A depth camera looks forward out of a robot's nose. Please design the piece that holds it and closes the space between camera and window.

Origin: the middle of the window, on the nose's outer face. The skin is 2 mm thick. The window is 118 mm wide and 68 mm high, with sides that follow a 118 mm circle. The camera is 90 x 25 x 25 mm with rounded ends, and has two M3 threads in its back at ±22.5 mm. Its lenses lie up to 33 mm from its middle, and its cable leaves the back 36 mm to one side.

The glass must sit at least 30 mm behind the outer face, safe from knocks, and every lens needs a free view of 30° to all sides. Stray light from inside must not reach it.

The robot's floor is 64 mm below the window's middle, with M5 threads at ±72 mm, 40 mm behind the outer face. 200 a year.

A funnel, a camera pocket and two feet in one piece would need a complicated mould, and 200 a year doesn't justify one. Printed in black PA12 powder, the shape is free and the inside comes out dark.

The funnel starts 0.5 mm behind the skin, so the nose cover can be lowered past it. It narrows from the window's size to 104 x 64 mm at a depth of 37 mm, where the glass sits. The outermost lens then has 26 mm to the window's edge over 37 mm of depth, a view of 35°. The walls are about 2.5 mm thick.

Behind it a pocket of 91 x 26 mm takes the camera with 0.5 mm of play all round, 4 mm above the window's middle. Two M3 screws hold it through the 4 mm back wall, and a 13 mm hole lets the cable out.

Side walls, 6 mm thick, carry the pocket down to two 5 mm feet, with holes over the floor's threads. The camera is thus fixed to the floor, and its aim doesn't depend on the cover.

The model, in FreeCAD:

```python
"""Camera bezel. Depths from the nose's outer face, heights from the window's middle."""

import math

import FreeCAD as App
import Part
from FreeCAD import Vector

Z_BELLY = 30
SKIN = 2
SEAM = 0.5
Z_CAMERA, CAMERA_MOUTH, CAMERA_THROAT, CAMERA_DEPTH = 100, (118, 68), (104, 64), 35
CAMERA, CAMERA_SCREW, CAMERA_RISE = (90, 25, 25), 22.5, 4
BEZEL_FOOT = (72, 40)
BASE_T = 6
Z_BASE = Z_BELLY + BASE_T
CLEAR = {3: 3.4, 4: 4.5, 5: 5.5, 6: 6.6, 8: 9, 10: 11}


def drill(shape, places, d, depth, down=Vector(0, 0, -1)):
    for place in places:
        shape = shape.cut(Part.makeCylinder(d / 2, depth, place, down))
    return shape


def block(x, y, z, width, length, height):
    return Part.makeBox(width, length, height, Vector(x - width / 2, y - length / 2, z))


def camera_window(width, height, z):
    """A circle cut off flat above and below, its corners rounded."""
    r, h, fillet = width / 2, height / 2, 3
    cy = h - fillet
    cx = math.sqrt((r - fillet) ** 2 - cy ** 2)
    angle = math.atan2(cy, cx)
    middle = (angle + math.pi / 2) / 2

    def flat(sx, sy):
        return Vector(sx * cx, sy * h, z)

    def bend(sx, sy):
        return Vector(sx * (cx + fillet * math.cos(middle)), sy * (cy + fillet * math.sin(middle)), z)

    def rim(sx, sy):
        return Vector(sx * r * math.cos(angle), sy * r * math.sin(angle), z)

    curves = [
        Part.Arc(rim(1, -1), Vector(r, 0, z), rim(1, 1)),
        Part.Arc(rim(1, 1), bend(1, 1), flat(1, 1)),
        Part.LineSegment(flat(1, 1), flat(-1, 1)),
        Part.Arc(flat(-1, 1), bend(-1, 1), rim(-1, 1)),
        Part.Arc(rim(-1, 1), Vector(-r, 0, z), rim(-1, -1)),
        Part.Arc(rim(-1, -1), bend(-1, -1), flat(-1, -1)),
        Part.LineSegment(flat(-1, -1), flat(1, -1)),
        Part.Arc(flat(1, -1), bend(1, -1), rim(1, -1)),
    ]
    return Part.Wire([curve.toShape() for curve in curves])


def slot(width, height, y, z):
    r = height / 2
    x = width / 2 - r
    curves = [
        Part.LineSegment(Vector(-x, y - r, z), Vector(x, y - r, z)),
        Part.Arc(Vector(x, y - r, z), Vector(x + r, y, z), Vector(x, y + r, z)),
        Part.LineSegment(Vector(x, y + r, z), Vector(-x, y + r, z)),
        Part.Arc(Vector(-x, y + r, z), Vector(-x - r, y, z), Vector(-x, y - r, z)),
    ]
    return Part.Face(Part.Wire([curve.toShape() for curve in curves]))


front, throat, floor = -SKIN - SEAM, -SKIN - CAMERA_DEPTH, Z_BASE - Z_CAMERA

part = Part.makeLoft([
    camera_window(*[size + 5 for size in CAMERA_MOUTH], front),
    camera_window(*[size + 5 for size in CAMERA_THROAT], throat - 3),
], True, False)
blocks = [block(0, CAMERA_RISE, throat - CAMERA[2] - 4, CAMERA[0] + 7, CAMERA[1] + 7, CAMERA[2] + 3)]
for side in (1, -1):
    blocks.append(block(side * 46, (floor - 14) / 2, -BEZEL_FOOT[1] - 10, 6, -floor - 14, 30))
    blocks.append(block(side * (BEZEL_FOOT[0] - 9), floor + 2.5, -BEZEL_FOOT[1] - 10, 40, 5, 30))
part = part.multiFuse(blocks).removeSplitter()

part = part.cut(Part.makeLoft([camera_window(*CAMERA_MOUTH, front), camera_window(*CAMERA_THROAT, throat)], True, False))
part = part.cut(slot(CAMERA[0] + 1, CAMERA[1] + 1, CAMERA_RISE, throat).extrude(Vector(0, 0, -CAMERA[2])))
part = drill(part, [Vector(side * CAMERA_SCREW, CAMERA_RISE, throat - CAMERA[2]) for side in (1, -1)], CLEAR[3], 4)
part = drill(part, [Vector(36, CAMERA_RISE, throat - CAMERA[2])], 13, 4)
part = drill(part, [Vector(side * BEZEL_FOOT[0], floor + 5, -BEZEL_FOOT[1]) for side in (1, -1)], CLEAR[5], 5, Vector(0, -1, 0))

result = part
Part.show(result)
```
